Painted sheet walls close an equipment box on an off-road robot. At each end of a wall two screws sit one above the other, and their small heads would bite into the paint. One part should go under both heads.

- M4 button-head screws, 12 mm long, 52 mm apart vertically.
- The wall under it is 3 mm thick and 74.6 mm high. The screw line is 17.7 mm from the wall's end.
- On the other side a service cover begins 77 mm from the screw line. At one end of one wall an emergency stop button comes first: its head begins 25 mm from the screw line.
- The threads behind the wall are 10 mm deep and should be used for at least 7 mm.
- Exposed to rain and to hands; 400 a year.

A thin strap spreads both heads over the paint and can't turn, since two screws hold it. I cut it by laser from 1 mm 5052-H32, then tumble it, because hands touch its edges, and powder coat it.

The thickness follows from the screw: 12 mm less 3 mm of wall and 1 mm of strap leaves 8 mm in the thread. That is more than the 7 mm asked, and it stays short of the bottom.

The strap is 26 x 64 mm with 6 mm corners. This keeps it 4.7 mm inside the wall's end and about 5 mm inside its upper and lower edges. It stays 12 mm clear of the stop button's head. The two 4.5 mm holes have 3.75 mm of metal beyond them, enough for a part that is only pressed flat.

The part in build123d (millimetres):

```python
"""Box strap, drawn flat: y is up the wall, z points away from it, and the origin lies on the wall midway between the two screws.

CASE_WALL_SCREWS lists a wall's four screws from the wall's middle; only their heights are used here.
"""

from build123d import *

CASE_WALL_SCREWS = [(x, z) for x in (-169, 169) for z in (-26, 26)]
CLEAR = {2.5: 2.9, 3: 3.4, 4: 4.5, 5: 5.5, 6: 6.6, 8: 8.4, 10: 10.2}


def holes(spots, d):
    """Round holes in the sketch that is being built."""
    with Locations(*spots):
        Circle(d / 2, mode=Mode.SUBTRACT)


with BuildPart() as strap:
    with BuildSketch():
        RectangleRounded(26, 64, 6)
        holes([(0, z) for _, z in CASE_WALL_SCREWS[:2]], CLEAR[4])
    extrude(amount=1)

result = strap.part
```
